Part wanted: the retainer that keeps a pinion on a servo motor's shaft. There are three in each robot, 1,200 a year.

The pinion's end face has a 16 mm bore with a keyway 5 mm wide, whose corners reach 10.6 mm from the centre. The shaft ends at least 3 mm below that face. An M5 socket head screw in the shaft's end pulls the retainer against the pinion with 2 kN; its head is 8.5 mm across and 5 mm high. The teeth are straight, so there is no lasting thrust.

Room is tight. A fixed ring passes 12 mm from the shaft's centre, and a housing floor lies 9 mm from the pinion's face, screw head included. It all turns at up to 4,000 rpm in grease.

A plain disc does this, laser cut from S235 sheet, tumbled to take off the burr and zinc plated.

The diameter is caught between two limits. It must cover the keyway's corners at 10.6 mm radius, so that the key can't creep out, and stay inside the ring at 12 mm. A 22 mm disc has 11 mm radius: 0.4 over the key and 1 mm clear of the ring.

Thickness is set by the 9 mm of depth. With a 5 mm screw head, 3 mm leaves 1 mm free. The disc spans the open bore, so it bends: half of 2 kN on a lever of about 2.4 mm, over a section of 16.5 x 3 mm, gives about 100 MPa, under half the yield.

The hole is 5.5 mm, the usual clearance for M5.

The part in build123d (millimetres):

```python
"""Pinion washer."""

import math
from typing import NamedTuple
from build123d import *

X, Y, Z = Vector(1, 0, 0), Vector(0, 1, 0), Vector(0, 0, 1)
STOCK = 3  # machining stock on castings
CLEAR = {3: 3.4, 4: 4.5, 5: 5.5, 6: 6.6, 8: 9, 10: 11, 12: 13.5, 16: 17.5, 20: 22}
ROUGH_EDGE = 1
TAPER, RUN_OUT = 1 / 10, 3.5  # electrode fits, ISO 1089


def facing(way, x=0, y=0, z=0):
    """A work plane through a point, looking along way."""
    return Plane((x, y, z), x_dir=Y if way.X else X, z_dir=way)


def oblong(length, width, radius=0, u=0, v=0):
    return [(u + a * length / 2, v + b * width / 2, radius)[: 3 if radius else 2] for a, b in ((-1, -1), (1, -1), (1, 1), (-1, 1))]


def spots(plane, *points):
    return [Plane(plane.from_local_coords(p), x_dir=plane.x_dir, z_dir=plane.z_dir) for p in points]


class Holes(NamedTuple):
    """Drilled from each spot downward. end: "point", "flat", "through", or "mouth" for the countersink alone; over: metal above the spot that the drill takes too."""

    spots: list
    d: float
    depth: float
    end: str = "through"
    over: float = 0
    tap: float = 0
    thread: float = 0
    reamed: bool = False


class Seat(NamedTuple):
    """A milled round recess, or with no depth a faced circle. lead: chamfer at its mouth; cored: cast with stock in it."""

    spot: Plane
    d: float
    depth: float = 0
    lead: float = 0
    cored: bool = False
    over: float = STOCK + 1


class Pad(NamedTuple):
    """A raised face, milled flat."""

    spot: Plane
    length: float
    width: float
    over: float = STOCK + 1


class Back(NamedTuple):
    """The back of a flange, where its screws bear, faced from the bore outward. The spot lies on it and looks toward the joint face."""

    spot: Plane
    d: float
    bore: float


class Rim(NamedTuple):
    """The broken edge round a face: a diameter, or rounded corners. The spot lies on the face and looks toward the cutter's spindle; under: the face looks away from it."""

    spot: Plane
    d: float = 0
    corners: list = ()
    under: bool = False
    size: float = ROUGH_EDGE


class Pocket(NamedTuple):
    """A shallow recess inside rounded corners."""

    spot: Plane
    corners: list
    depth: float


class Taper(NamedTuple):
    """A 1:10 socket, d across at its mouth, with a drilled run-out."""

    spot: Plane
    d: float
    depth: float

    def drilled(self):
        return Holes([self.spot], self.d - TAPER * self.depth, self.depth + RUN_OUT, "point")


class Motor(NamedTuple):
    """An AC servo with its flange face on z = 0 and its shaft toward +z."""

    flange: float
    plate: float
    spigot: float
    circle: float
    screw: int
    length: float
    shaft: float
    reach: float
    key: tuple  # width, height over the shaft, length
    end_screw: int
    cap: tuple  # encoder: diameter, height
    stator: float
    rotor: float


WRIST_MOTOR = Motor(90, 10, 80, 100, 6, 120, 16, 38, (5, 2, 25), 5, (60, 24), 72, 49)
PINION_WASHER = (22, 3)


def outline(points, plane=Plane.XY):
    """A sketch through corners (u, v), or (u, v, radius) where they are rounded."""
    with BuildSketch(plane) as sketch:
        with BuildLine():
            Polyline(*(p[:2] for p in points), close=True)
        make_face()
        for u, v, radius in (p for p in points if len(p) == 3):
            fillet(sketch.vertices().sort_by_distance((u, v, 0))[0], radius)
    return sketch.sketch


def prism(plane, points, height, edge=0):
    solid = extrude(outline(points, plane), height, dir=plane.z_dir, mode=Mode.PRIVATE).solid()
    return solid.fillet(edge, [e for f in solid.faces().filter_by(plane) for e in f.edges()]) if edge else solid


def slab(plane, points, height, mode=Mode.ADD, edge=0):
    add(prism(plane, points, height, edge), mode=mode)


def spun(plane, points, mode=Mode.ADD):
    """Revolves corners (radius, height) about the plane's normal."""
    revolve(outline(points, Plane(plane.origin, x_dir=plane.x_dir, z_dir=-plane.y_dir)), Axis(plane.origin, plane.z_dir), mode=mode)


def tube(d, bore, low, high, mode=Mode.ADD):
    spun(Plane.XY, [(bore / 2, low), (d / 2, low), (d / 2, high), (bore / 2, high)], mode)


def cut(*solids):
    add(list(solids), mode=Mode.SUBTRACT)


def removed(feature):
    """The solids that a machined feature takes away."""
    with BuildPart() as room:
        if isinstance(feature, Holes) and feature.end == "mouth":
            r = feature.d / 2 + feature.depth
            spun(Plane.XY, [(0, 0), (r, 0), (r - 2 * feature.depth, -2 * feature.depth), (0, -2 * feature.depth)])
        elif isinstance(feature, Holes):
            r, depth = feature.d / 2, feature.depth
            top = [(0, feature.over), (max(r, feature.tap / 2), feature.over)]
            thread = [(feature.tap / 2, -feature.thread), (r, -feature.thread)] if feature.tap else []
            foot = [(r, -depth), (0, -depth - (r * math.tan(math.radians(20)) if feature.end == "point" else 0))]
            spun(Plane.XY, top + (thread[:1] + foot[1:] if feature.tap and feature.thread == depth else thread + foot))
        elif isinstance(feature, Seat):
            r, lead = feature.d / 2, feature.lead
            mouth = [(r + lead, feature.over)] * bool(feature.over) + [(r + lead, 0), (r, -lead)] if lead else [(r, feature.over)]
            spun(Plane.XY, [(0, feature.over), *mouth, (r, -feature.depth), (0, -feature.depth)])
        elif isinstance(feature, Pad):
            slab(Plane.XY, oblong(feature.length, feature.width, 10), feature.over)
        elif isinstance(feature, Back):
            tube(feature.d + 2, feature.bore, -2 * STOCK, 0)
        elif isinstance(feature, Rim):
            inward = Z if feature.under else -Z
            with BuildSketch() as edge:
                Circle(feature.d / 2) if feature.d else add(outline(feature.corners))
            extrude(offset(edge.sketch, feature.size, mode=Mode.PRIVATE), feature.size, dir=inward)
            kept = extrude(edge.sketch, 2 * feature.size, dir=inward, mode=Mode.PRIVATE).solid()
            cut(kept.chamfer(feature.size, None, kept.faces().sort_by(Axis((0, 0, 0), inward))[0].edges()))
        elif isinstance(feature, Pocket):
            slab(Plane.XY.offset(-feature.depth), feature.corners, feature.depth)
        elif isinstance(feature, Taper):
            r, depth = feature.drilled().d / 2, feature.drilled().depth
            spun(Plane.XY, [(0, 0), (feature.d / 2, 0), (r, -feature.depth), (r, -depth), (0, -depth - r * math.tan(math.radians(20)))])
        else:
            with BuildSketch():
                SlotOverall(feature.length, feature.width)
            extrude(amount=-feature.depth)
    return [room.part.solid().moved(s.location) for s in (feature.spots if isinstance(feature, Holes) else [feature.spot])]


def machine(features):
    cut(*(solid for feature in features for solid in removed(feature)))


def disc(d, thickness, cuts):
    with BuildPart() as part:
        with BuildSketch():
            Circle(d / 2)
        extrude(amount=thickness)
        machine(cuts)
    return part.part


def pierced(thickness, d, *points):
    return Holes(spots(facing(Z, z=thickness), *points), d, thickness)


result = disc(*PINION_WASHER, [pierced(PINION_WASHER[1], CLEAR[WRIST_MOTOR.end_screw], (0, 0))])
```
